- One pad for three jobs on a small quadcopter, each time fixing a light module without screw holes to a flat board.
- Speed controller, 9 g, one pad. It sits between two ribs that stand 5.4 mm above the board and are at least 15 mm apart. Its 17.5 mm wide circuit board reaches over the ribs and must clear them. Its underside projects 1.4 mm below that board, with a flat of 12.4 × 13 mm.
- Radio modules, 14 mm wide, two pads each at 18 mm centres.
- Satellite receiver, 17 g, four pads on an 18 mm square.
- Vibration at 135 to 210 Hz; dry air.
- 36,000 a year.

The modules are light and have no screw holes, so double-sided foam tape holds them and takes up uneven faces.

The controller sets the thickness. With its 1.4 mm projection, a pad of 4 mm would just let its board touch the ribs. At 5 mm the gap is 1 mm, which leaves room to press the controller down so that the adhesive grips.

The same controller sets the outline: a 12 mm square stays on its 12.4 mm flat. That size also keeps 1 mm inside the radio modules' edges and leaves 6 mm between neighbours at 18 mm centres. Corners have a 1.5 mm radius. One die then serves all twelve places.

The model, in FreeCAD:

```python
"""Tape pad."""

import FreeCAD as App
import Part
from FreeCAD import Vector

TAPE_W, TAPE_T, TAPE_R = 12, 5, 1.5  # a square of double-sided foam; it holds a controller 1 mm over the ribs, with room to be pressed on

tape = Part.makeBox(TAPE_W, TAPE_W, TAPE_T, Vector(-TAPE_W / 2, -TAPE_W / 2, 0))
corners = [e for e in tape.Edges if e.BoundBox.ZLength > TAPE_T / 2]
tape = tape.makeFillet(TAPE_R, corners)

result = tape
Part.show(result)
```
